- Keeps a glass prism down in its seat on a flat aluminium shelf, while it is squared and glued and for good afterwards.
- Datum: the shelf's face beside the prism.
- The prism's top is a flat ridge 2.5 mm wide, 31.25 mm above the datum.
- Where the part crosses it, the prism is about 30 mm wide, with upright sides. It tapers from 34 to 26 mm over a length of 34 mm, and the part stands 6 degrees askew on it, to clear the eyepiece.
- The prism weighs 106 g. A 30 g knock lifts it with 31 N.
- The shelf is 5 mm thick and may be drilled and tapped on both sides of the prism.
- A cover closes the space 35 mm above the datum, but only 33 mm above it at the eyepiece's boss, which overhangs one end of the part.
- Glass chips under hard or uneven contact, and heights vary by some tenths.
- 6,000 a year.

The part has to push with more than 31 N over a height that varies, which calls for a spring. I bend a hat from spring-steel strip, 7 mm wide and 0.46 mm thick, and blacken it.

The legs stand 33.4 mm apart inside, at least 0.5 mm clear of the glass on each side. The top sinks by 2 degrees from the shoulders to a 6 mm flat in the middle, so only that flat touches the ridge and the corners stay off the glass. Before fitting, the middle is bent 6 degrees further down. Screwing the feet to the shelf takes this up and gives an estimated 40 N, to be tested.

All bends have an inner radius of four thicknesses, so the hard strip doesn't crack. Each foot has a 2.2 mm hole for an M2 screw, 21.1 mm from the middle, where the head clears the bend. The shoulders reach 32.1 mm, 0.9 mm under the eyepiece's boss.

CAD program (CadQuery, mm):

```python
"""Rear strap."""

from math import cos, hypot, radians, tan
import cadquery as cq

REAR_PRISM = dict(
    shift=34, wide=34, narrow=26, roof=2.5, groove=3, strap=dict(span=33.4, w=7, t=0.46)
)
PRISM_EDGE = 0.5
SEAT_DEPTH = 2
STRAP_BEND = 4
STRAP_FOOT = 2.1
STRAP_END = 2.3
STRAP_CORNER = 2
STRAP_FLAT = 6
STRAP_TILT = 2
STRAP_CLEAR = 2.2


def strap_reach(strap):
    """From the middle of a strap to its screw."""
    return strap["span"] / 2 + (1 + STRAP_BEND) * strap["t"] + STRAP_FOOT


def prism_height(prism):
    return PRISM_EDGE + prism["shift"] - prism["roof"] / 2


def strap_line(prism, side):
    """A face of the strip as fitted, side off its middle, from the prism's roof to the end of the foot."""
    span, t = prism["strap"]["span"], prism["strap"]["t"]
    leg, roof = (span + t) / 2, prism_height(prism) - SEAT_DEPTH + t / 2
    tilt = radians(STRAP_TILT)
    shoulder = roof + (leg + side - STRAP_FLAT / 2) * tan(tilt) + side / cos(tilt)
    return [
        (STRAP_FLAT / 2 - side * tan(tilt / 2), roof + side),
        (leg + side, shoulder),
        (leg + side, t / 2 + side),
        (strap_reach(prism["strap"]) + STRAP_END, t / 2 + side),
    ]


def at_corners(*corners):
    """Picks the edges across the strip at these corners, on both halves."""
    return lambda edge: any(
        hypot(abs(edge.Center().x) - x, edge.Center().z - z) < 0.01 for x, z in corners
    )


prism = REAR_PRISM

w, t = prism["strap"]["w"], prism["strap"]["t"]
top, under = strap_line(prism, t / 2), strap_line(prism, -t / 2)
half = top + under[::-1]
outline = half + [(-x, z) for x, z in half[::-1]]

strap = cq.Workplane("XZ").polyline(outline).close().extrude(w / 2, both=True)

# the insides of the bends, then their outsides
strap = (
    strap.edges("|Y")
    .filter(at_corners(top[0], under[1], top[2]))
    .fillet(STRAP_BEND * t)
)
strap = (
    strap.edges("|Y")
    .filter(at_corners(under[0], top[1], under[2]))
    .fillet((STRAP_BEND + 1) * t)
)

strap = strap.edges("|Z and (<X or >X)").fillet(STRAP_CORNER)

screws = (
    cq.Workplane("XY")
    .rarray(2 * strap_reach(prism["strap"]), 1, 2, 1)
    .circle(STRAP_CLEAR / 2)
    .extrude(t)
)

result = strap.cut(screws)
```
